This is the first reduction wheel in a servo, driven straight by the motor. The motor's pinion has 9 teeth, module 0.3, 20 degree, shift +0.4, and is 9.75 mm away. The reduction is 56:9. At stall the motor gives 14 mN m; unloaded it turns 37,800 rpm. The wheel sits on the end of a 14-tooth pinion (module 0.3, 20 degree, shift +0.6) and passes the torque on to it. That end is ground down to 4.7 mm across the teeth and slides in from above; its root is 3.8 mm. With the housing's floor as datum, the wheel's underside lies at 0.3 mm and another gear passes at 1.8 mm. The well round it is 17.8 mm across. Grease lubricated, 3,000 a year.

The load is small: 14 mN m on a 1.35 mm pitch radius is 10 N at the teeth. A disc 1 mm thick is enough, and it leaves 0.5 mm to the gear above.

With 56 teeth and a shift of -0.4, which cancels the pinion's, the centres stay at 9.75 mm. The wheel is 17.16 mm across and clears the well by 0.32 mm all round. All the tooth clearance, 0.04 mm, is taken from this wheel.

The hole is broached to the form of the pinion's own teeth, 0.03 mm larger, and clears their root. The teeth carry the torque and retaining compound only keeps the wheel in place, so the thin disc sees no press fit. A small cone at the top of the hole leads the pinion in.

The blank is turned from 16MnCr5 and broached. It is then hobbed on that hole, so the teeth run true to it, and case-hardened against wear at 6,000 rpm.

The model, in FreeCAD:

```python
"""First wheel. z = 0 is its underside, 0.3 mm above the housing's floor."""

import FreeCAD as App
import Part
from FreeCAD import Vector
from math import acos, cos, degrees, pi, radians, sin, tan


class Gear:
    def __init__(self, module, teeth, shift, pressure_angle, backlash):
        self.module = module
        self.teeth = teeth
        self.shift = shift
        self.pressure_angle = pressure_angle
        self.backlash = backlash


class Stub:
    def __init__(self, pinion, diameter, pilot, length):
        self.pinion = pinion
        self.diameter = diameter
        self.pilot = pilot
        self.length = length


LEAD_IN = 0.3
FIRST_WHEEL = Gear(0.3, 56, -0.4, 20, 0.04)
FIRST_PINION = Gear(0.3, 14, 0.6, 20, 0)
FIRST_FACE = 1
FIRST_STUB = Stub(FIRST_PINION, 4.7, 4, FIRST_FACE)
BOND_PLAY = 0.03  # for retaining compound, good to 180 C


def tip_d(gear):
    return gear.module * (gear.teeth + 2 + 2 * gear.shift)


def tooth_outline(gear, outside_d=None, root_d=None):
    """Involute teeth with one tooth on +x, cut off at outside_d and filled up to root_d."""
    pitch_r, angle = gear.module * gear.teeth / 2, radians(gear.pressure_angle)
    base_r, tip_r = pitch_r * cos(angle), (outside_d or tip_d(gear)) / 2
    root_r = root_d / 2 if root_d else pitch_r - gear.module * (1.25 - gear.shift)
    thickness = gear.module * (pi / 2 + 2 * gear.shift * tan(angle)) - gear.backlash
    involute = lambda a: tan(a) - a
    half = lambda r: thickness / (2 * pitch_r) + involute(angle) - involute(acos(min(base_r / r, 1)))
    polar = lambda r, a: Vector(r * cos(a), r * sin(a), 0)
    start_r = max(base_r, root_r)
    radii = [start_r + (tip_r - start_r) * (k / 4) ** 1.5 for k in range(5)]
    pitch = 2 * pi / gear.teeth
    tooth = []
    for side in (-1, 1):
        flank = Part.BSplineCurve()
        flank.interpolate([polar(r, side * half(r)) for r in radii])
        tooth.append(flank.toShape())
        if root_r < base_r:
            tooth.append(Part.LineSegment(polar(root_r, side * half(base_r)), polar(base_r, side * half(base_r))).toShape())
    tooth.append(Part.Arc(*(polar(tip_r, side * half(tip_r)) for side in (-1, 0, 1))).toShape())
    tooth.append(Part.Arc(*(polar(root_r, a) for a in (half(start_r), pitch / 2, pitch - half(start_r)))).toShape())
    edges = [edge.rotated(Vector(0, 0, 0), Vector(0, 0, 1), degrees(k * pitch)) for k in range(gear.teeth) for edge in tooth]
    return Part.Face(Part.Wire(Part.sortEdges(edges)[0]))


def socket_outline(stub):
    """A wheel's broached hole, a slip fit on the stub teeth of its pinion."""
    pinion = stub.pinion
    hole = Gear(pinion.module, pinion.teeth, pinion.shift, pinion.pressure_angle, -BOND_PLAY)
    return tooth_outline(hole, stub.diameter + BOND_PLAY, stub.pilot)


def slab(outline, z0, z1):
    return outline.translated(Vector(0, 0, z0)).extrude(Vector(0, 0, z1 - z0))


def socket(stub, top):
    """The broached hole that takes a stub from above, with its lead-in, to be cut away."""
    hole = slab(socket_outline(stub), top - stub.length, top)
    depth = LEAD_IN + 0.1
    lead_in = Part.makeCone(stub.pilot / 2 - 0.1, stub.pilot / 2 + LEAD_IN, depth, Vector(0, 0, top - depth))
    return hole.fuse(lead_in).removeSplitter()


gear = FIRST_WHEEL
stub = FIRST_STUB

part = slab(tooth_outline(gear), 0, stub.length)
part = part.cut(socket(stub, stub.length))

result = part
Part.show(result)
```
